- Needed: 3,000 a year, one for each robot arm.
- Job: cover the window through which a belt-drive motor is fitted into the elbow casting, and keep dust and fingers off the belt.
- Datum: the elbow axis, y to the left and z up. Depths are measured forward from the casting's flat face.
- Face: y −47 to 59, z 50 to 138, corners R9.
- Window in it: y −44 to 44, z 61 to 129, corners R24.
- M4 threads, 10 deep, at y −38 and 50, z 59 and 129.
- The motor's pulley ends 11 mm behind the face.
- Above, a round barrel of 140 mm diameter runs forward with its underside at z = 140.
- In front, the forearm rolls past 41 mm from the face.
- Load: its own weight on a moving arm, and knocks. Air is at 0 to 45 °C, with some weld spatter.

The face is a plain rectangle, so the hood takes the same outline, but with corners of R10, and seats on it all round. It ends 2 mm below the barrel. I mould it in PC-ABS, which stands knocks and comes out in its final colour.

Nothing stands out of the window, so a flat plate would fit. A shell with walls of about 3 mm, and 2.4 mm round the screws' notches, is much stiffer than a flat 3 mm sheet, and it costs little more to mould. It is 24 mm high, which leaves 17 mm to the rolling forearm. The sides are upright for 12 mm, apart from 2° of draft, and then slope in to the crown.

The four M4 screws sit on 3 mm seats at the bottom of notches. Short screws therefore do, and no tall posts are needed. The notches open toward the edge and the front, so the mould needs no slides. Inside corners have R1.5. The gate is on the upper edge, where the barrel hides its mark.

CAD program (CadQuery, mm):

```python
"""Motor hood. x runs forward from the elbow axis, and the casting's flat face lies at x = 168."""

import math
import cadquery as cq

COVER_WALL, COVER_DRAFT, COVER_SEAT = 3, 2, 3
COVER_FILLET, NOTCH_FILLET = 1.5, 1  # in a cover's inside corners, and round its screws' seats
NOTCH_MOUTH = 6  # half the width of a screw's notch, at its outer end
COVER_HOLE = 4.6
HOOD, HOOD_X, HOOD_H = (-47, 59, 50, 138), 168, 24
CORNER = 10


def lofted(*levels):
    """A solid through the hood's rounded outline at several (x, inset)."""
    u0, u1, v0, v1 = HOOD
    wires = [
        cq.Workplane("YZ", origin=(x, (u0 + u1) / 2, (v0 + v1) / 2))
        .rect(u1 - u0 - 2 * CORNER, v1 - v0 - 2 * CORNER)
        .offset2D(CORNER - inset)
        .val()
        for x, inset in levels
    ]
    return cq.Workplane(obj=cq.Solid.makeLoft(wires, True))


def corner_screws(u0, u1, v0, v1, edge=9):
    return [
        (u0 + edge, v0 + edge, 225),
        (u1 - edge, v0 + edge, 315),
        (u1 - edge, v1 - edge, 45),
        (u0 + edge, v1 - edge, 135),
    ]


def notch(screw, start, end, inset=0.0, mouth=NOTCH_MOUTH):
    """A recess, open to the edge, in which a cover's screw lies."""
    u, v, way = screw
    reach = 22
    lean = abs(end - start) * math.tan(math.radians(COVER_DRAFT))
    turn = math.radians(way)
    tangent = math.acos((4.6 - mouth) / reach)
    c, s = math.cos(tangent), math.sin(tangent)
    wires = []
    for x, grow in ((start, -inset), (end, lean - inset)):
        r0, r1 = 4.6 + grow, mouth + grow
        plane = cq.Plane(origin=(x, u, v), xDir=(0, math.cos(turn), math.sin(turn)), normal=(1, 0, 0))
        wires.append(
            cq.Workplane(plane)
            .moveTo(r0 * c, -r0 * s)
            .lineTo(reach + r1 * c, -r1 * s)
            .threePointArc((reach + r1, 0), (reach + r1 * c, r1 * s))
            .lineTo(r0 * c, r0 * s)
            .threePointArc((-r0, 0), (r0 * c, -r0 * s))
            .close()
            .val()
        )
    return cq.Workplane(obj=cq.Solid.makeLoft(wires, True))


def sharp_edges(body, selector):
    """The edges at which two faces meet at an angle."""
    faces = [(face, face.Edges()) for face in body.faces().vals()]
    sharp = []
    for edge in body.edges(selector).vals():
        middle = edge.positionAt(0.5)
        n = [face.normalAt(middle) for face, edges in faces if any(edge.isSame(e) for e in edges)]
        if n[0].getAngle(n[-1]) > math.radians(3):
            sharp.append(edge)
    return sharp


band = 12
bevel = 6
screws = corner_screws(*HOOD)
boss_mouth = 2 * NOTCH_MOUTH
lean = band * math.tan(math.radians(COVER_DRAFT))

# The room inside, which leaves a boss round each screw
room = lofted(
    (HOOD_X - 1, COVER_WALL),
    (HOOD_X + band - 1, COVER_WALL + lean),
    (HOOD_X + HOOD_H - COVER_WALL, bevel + COVER_WALL * 0.5),
)
for screw in screws:
    room = room.cut(notch(screw, HOOD_X - 2, HOOD_X + HOOD_H, -COVER_WALL + 0.75, boss_mouth))
room = room.newObject(sharp_edges(room, "not <X")).fillet(COVER_FILLET)

# The hood
shell = (
    lofted((HOOD_X, 0), (HOOD_X + band, lean), (HOOD_X + HOOD_H, bevel))
    .faces(">X")
    .edges()
    .fillet(2.5)
    .cut(room)
)

# The screws' notches and holes
for screw in screws:
    seat = notch(screw, HOOD_X + COVER_SEAT, HOOD_X + HOOD_H + 1)
    shell = shell.cut(seat.faces("<X").edges().fillet(NOTCH_FILLET))
for u, v, _ in screws:
    hole = cq.Solid.makeCone(
        COVER_HOLE / 2,
        COVER_HOLE / 2 + 0.1,
        COVER_SEAT + 2,
        cq.Vector(HOOD_X - 1, u, v),
        cq.Vector(1, 0, 0),
    )
    shell = shell.cut(cq.Workplane(obj=hole))

result = shell
```
